A fan housing hangs on a short, wide drum that is welded to the gearbox's carrier plate. This part is the drum's inner wall. With the outer wall, a ring-shaped back plate and the carrier it makes a stiff box, open only in a strip at each side, where the outer wall reaches past the 440 mm wide carrier.

Datum: the carrier's face and the fan's axis.
- The back plate lies from 84 to 87 mm off the face; its hole is cut to suit.
- The outer wall is 90 mm long, with 523 mm inside diameter.
- Inside, four M12 bolt heads, 18 mm across flats, sit on a 130 × 130 mm square. A socket must reach them from the open end.
- Housing and head bend the drum with up to 2 kN m on bumps.
- Rain gets in.
- 150 a year.

The bolts set the diameter. Their centres lie 92 mm from the axis and the heads' corners reach 102 mm. With an inside radius of 112 mm there are about 10 mm left, enough for a socket's wall.

I cut a strip of 3 mm S355 by laser, roll it to 230 mm outside diameter and weld the seam. A tube of this size would bring far more wall than is needed. Even if this wall alone took the 2 kN m, its modulus of 120,000 mm³ would give 17 MPa.

It is 90 mm long, level with the outer wall, so it stands 3 mm proud of the back plate and leaves a ledge for the weld.

The part in build123d (millimetres):

```python
"""Drum sleeve."""

from math import degrees
from build123d import *

DRUM_T = 3
DRUM_SLEEVE_R = 115
DRUM_L = 90
SEAM = 0.4


def seam_angle(radius):
    return degrees(SEAM / radius)


radius = DRUM_SLEEVE_R
t = DRUM_T
height = DRUM_L
gap = None

gap = gap or seam_angle(radius)
with BuildPart() as shell:
    with BuildSketch(Plane.XZ.rotated((0, 0, gap / 2))):
        with Locations((radius - t / 2, height / 2)):
            Rectangle(t, height)
    revolve(axis=Axis.Z, revolution_arc=360 - gap)

result = shell.part
```
